Needed: a part that joins an upright servo motor to the gearbox under it. Both turn slowly with a truck's steering. 200 a year.

- Gearbox neck: 115 in diameter, flat top, four M8 threads 18 deep on a 90 circle. From it stands the input shaft, 44 across and 8 high, which spins. Its bore for the motor shaft is 42 deep.
- Motor: flange 130 square with R12 corners, pilot 110 in diameter and 5 high, four 9 mm holes on a 145 circle, screwed from above. Its shaft reaches 57 below the flange and must not bottom.
- The two shafts must be in line.
- Peak torque 14.3 N m; a brake on the motor holds 14 N m.
- Fixed units stand 112 from the axis.

Alignment decides the process: both pilots are round and concentric, so I turn the part from C45. The torque is small.

A recess 115 across and 4 deep drops over the gearbox neck; another, 110 across and 6 deep, takes the motor's 5 mm pilot. At 30 overall, 26 remains between neck and flange, and the shaft ends 3 short of the bore's bottom. The 48 bore clears the spinning input shaft by 2 all round.

The neck screws go in first. Their heads lie in counterbores 9 deep in the floor of the upper recess, so the motor sits over them. The motor's screws go into M8 threads on the 145 circle, outside both recesses.

The outside is 176. That covers the flange's corners, which reach 87 from the axis, and stays 24 clear of the fixed units.

CAD program (CadQuery, mm):

```python
"""Motor adaptor."""

import cadquery as cq

NECK_PCD = 90
ADAPTOR_D, ADAPTOR_H, ADAPTOR_LIP, ADAPTOR_SEAT = 176, 30, 4, 6
MOTOR_PILOT = 110
MOTOR_PCD = 145
SLEWING_D = 115  # gearbox neck, and the recess that drops over it
CLEAR = {3: 3.4, 4: 4.5, 5: 5.5, 6: 6.6, 8: 9, 10: 11, 12: 13.5, 16: 17.5}


def half_section(*points):
    """The profile to revolve about z, through points (diameter, z)."""
    return cq.Workplane("XZ").polyline([(d / 2, z) for d, z in points]).close()


floor = ADAPTOR_H - ADAPTOR_SEAT
adaptor = (
    half_section((48, ADAPTOR_LIP), (SLEWING_D, ADAPTOR_LIP), (SLEWING_D, 0.5), (SLEWING_D + 1, 0), (ADAPTOR_D - 2, 0), (ADAPTOR_D, 1), (ADAPTOR_D, ADAPTOR_H), (MOTOR_PILOT + 1, ADAPTOR_H), (MOTOR_PILOT, ADAPTOR_H - 0.5),
                 (MOTOR_PILOT, floor), (48, floor))
    .revolve(360, (0, 0), (0, 1))
    .copyWorkplane(cq.Workplane("XY", origin=(0, 0, floor)))
    .polarArray(NECK_PCD / 2, 0, 360, 4)
    .cboreHole(CLEAR[8], 15, 9)
    .copyWorkplane(cq.Workplane("XY", origin=(0, 0, ADAPTOR_H)))
    .polarArray(MOTOR_PCD / 2, 45, 360, 4)
    .hole(8)
)

result = adaptor
```
